Cables and air tubes enter a robot's arm from above through a swivelling conduit elbow. This socket joins the elbow to the arm's top plate.

Datum: the plate's upper face. The plate is 5 mm thick with a 36.4 mm hole, painted above and bare below. Under it come a toothed earthing washer, 1 mm thick, and a gland nut with an M36×1.5 thread, 8 deep, that grips the bundle. The elbow has a male M36×1.5 thread, 11 long, below a Ø54 collar. Both fittings have a 28 mm bore.

The bundle shifts a little as the arm swings and must not rub on any edge. The socket must be earthed through the washer and nut. A pull of 100 N may act sideways at its top. It is tightened with a spanner. We build 400 robots a year, one socket each.

Threads at both ends on one axis call for turning, and free-cutting steel 11SMnPb30 suits that. Nickel plating keeps it conductive, so the nut and washer earth it to the plate's bare side.

The lower stub is 13 mm long: 5 for the plate, 1 for the washer and 7 in the nut. The upper thread is 13 deep for the elbow's 11. Its drilled hole, Ø34.5, would meet the 28 mm bore in a step just where the cables bend. A cone at 30° joins the two instead, and a 6 mm radius blends it into the bore.

The body is Ø47 and 26 high, with flats 44 apart for the spanner, which leave 4 mm of wall outside the thread. Strength isn't critical: 100 N at 26 mm is 2.6 N m, and the stub's relief, Ø33.6 over Ø28, sees under 2 MPa.

The model, in FreeCAD:

```python
"""Arm socket."""

import math
import FreeCAD as App
import Part
from FreeCAD import Vector

LEAD_IN = 0.5


def slope(angle):
    return math.tan(math.radians(angle))


CONDUIT_THREAD = 36
CONDUIT_PITCH = 1.5
CONDUIT_BORE = 28
SOCKET_D, SOCKET_AF, SOCKET_RELIEF, RELIEF_DEPTH = 47, 44, 3, 1.2
ARM_STUB = 13
THROAT_ANGLE, THROAT_BLEND = 30, 6  # the arm socket's bore narrows to the cables without an edge
ARM_SOCKET_H = 26
ARM_SOCKET_TAP = 13


def turn(points):
    """Revolves a section of (r, z) about the upright."""
    outline = Part.makePolygon([Vector(r, 0, z) for r, z in points + points[:1]])
    return Part.Face(outline).revolve(Vector(0, 0, 0), Vector(0, 0, 1), 360)


def level(shape, z):
    return [e for e in shape.Edges if abs(e.BoundBox.ZMin - z) + abs(e.BoundBox.ZMax - z) < 0.01]


def stub(z, way, length):
    """A male conduit thread with its relief, from the shoulder at z to the bore."""
    r, low = CONDUIT_THREAD / 2, CONDUIT_THREAD / 2 - RELIEF_DEPTH
    steps = [(low, 0), (low, SOCKET_RELIEF), (r, SOCKET_RELIEF), (r, length - 1), (r - 1, length), (CONDUIT_BORE / 2 + 1, length), (CONDUIT_BORE / 2, length - 1)]
    return [(radius, z + way * along) for radius, along in steps][::way]


TAP_CORE = CONDUIT_THREAD - CONDUIT_PITCH
TAP_DRILLED = ARM_SOCKET_TAP + 2.5 * CONDUIT_PITCH
THROAT_TOP = (TAP_CORE / 2, ARM_SOCKET_H - TAP_DRILLED)
THROAT_Z = THROAT_TOP[1] - (THROAT_TOP[0] - CONDUIT_BORE / 2) / slope(THROAT_ANGLE)
ARM_SOCKET = [
    *stub(0, -1, ARM_STUB),
    (SOCKET_D / 2, 0),
    (SOCKET_D / 2, ARM_SOCKET_H - LEAD_IN),
    (SOCKET_D / 2 - LEAD_IN, ARM_SOCKET_H),
    (CONDUIT_THREAD / 2, ARM_SOCKET_H),
    (CONDUIT_THREAD / 2, ARM_SOCKET_H - ARM_SOCKET_TAP),
    (TAP_CORE / 2, ARM_SOCKET_H - ARM_SOCKET_TAP),
    THROAT_TOP,
    (CONDUIT_BORE / 2, THROAT_Z),
]

part = turn(ARM_SOCKET)
part = part.makeFillet(THROAT_BLEND, level(part, THROAT_Z))
for y in (-SOCKET_AF / 2 - 10, SOCKET_AF / 2):
    part = part.cut(Part.makeBox(SOCKET_D, 10, ARM_SOCKET_H, Vector(-SOCKET_D / 2, y, 0)))

result = part
Part.show(result)
```
